The cam of a quarter-turn door latch goes behind a box's flange and pulls the door onto its foam seal. Outdoor box, 1,600 cams a year, two to a door.

Take the latch's axis as datum, and the end face of its housing as the plane. The cam lies on that plane, on an 8 mm square 3.5 long, under an M5 screw with an 11.8 mm flange. A lug on the housing stands up 3.5 mm, from 7.9 to 9.5 mm radius and 60° wide; use it to stop the turn after 90° both ways. Seen from the screw's side, the cam turns clockwise to lock, and the lug's middle stands 135° clockwise from the locked direction.

In the locked direction, the opening's edge is 21 mm from the axis. The flange rounds off there and is flat from 25 mm on, level with the plane when shut. Unlocked, the cam must pass the edge. At first the seal holds the door up to 4 mm out; it pushes back with up to 160 N. Allow 3 N m, and the seal must never turn the cam back.

The seal must be squeezed during the turn and then have no hold on the cam. So only the leading corner slopes, and the rest of the tongue is flat.

I laser-cut it from 4 mm S355, grind the slope and zinc plate it. The tongue reaches 34 mm, 9 of them on the flat of the flange. It is 24 mm wide, so unlocked it passes the edge with 9 mm to spare.

The lead-in rises 1 in 3 and works together with the flange's rounded edge. With friction of 0.2, the turn needs about 160 × (1/3 + 0.2) × 0.03 = 2.6 N m. After it, the cam slides on its flat land, where the seal's push has no turning effect.

Locked, 160 N at about 29.5 mm bends the section through the square hole, 42 mm³, to some 113 MPa.

The hub is cut back to 7.5 mm radius over 150°: the lug's 60° plus 90° of turn. The hole is 8.3 mm square.

CAD program (build123d, mm):

```python
"""Latch cam. A flat tongue with a short lead-in at its leading corner; locked, it bears on the flat land behind that, so the gasket cannot turn it back."""

from build123d import *

LATCH_TURN = 90
SQUARE = 8
SQUARE_R = 1.2
SQUARE_PLAY = 0.3
LUG_R, LUG_ANGLE, LUG_PLAY = 7.9, 60, 0.4  # stop lug on the housing's end
CAM_W, CAM_T, CAM_REACH, CAM_CORNER = 24, 4, 34, 4  # locked, the tongue reaches 9 behind the flat of the top flange
RAMP_W, RAMP_H, RAMP_TURN = 9, 3, 30  # lead-in on the leading corner: it draws the door shut from 21 to 44 degrees of the turn, and the rest runs on the flat land
RAMP = Location((CAM_W / 2, CAM_REACH, 0), RAMP_TURN)  # the cam's leading corner


def cam_plan():
    """The tongue along +y; the cut-out in the hub meets the housing's lug at each end of the turn."""
    edge = Vector(0, -CAM_W).rotate(Axis.Z, (LATCH_TURN + LUG_ANGLE) / 2)
    with BuildSketch() as plan:
        Rectangle(CAM_W, CAM_REACH, align=(Align.CENTER, Align.MIN))
        fillet(plan.vertices().group_by(Axis.Y)[-1], CAM_CORNER)
        Circle(CAM_W / 2)
        Polygon((0, 0), (-edge.X, edge.Y), (0, -CAM_W), (edge.X, edge.Y), align=None, mode=Mode.SUBTRACT)
        Circle(LUG_R - LUG_PLAY)
        RectangleRounded(SQUARE + SQUARE_PLAY, SQUARE + SQUARE_PLAY, SQUARE_R, mode=Mode.SUBTRACT)
    return plan.sketch


plan = cam_plan()
with BuildPart() as cam:
    extrude(plan, amount=CAM_T)
    with BuildSketch(Plane(RAMP * Plane.XZ.location)):
        Polygon((-2 * RAMP_W, -RAMP_H), (0, -RAMP_H), (0, RAMP_H), align=None)
    extrude(amount=CAM_W, both=True, mode=Mode.SUBTRACT)

result = cam.part
```
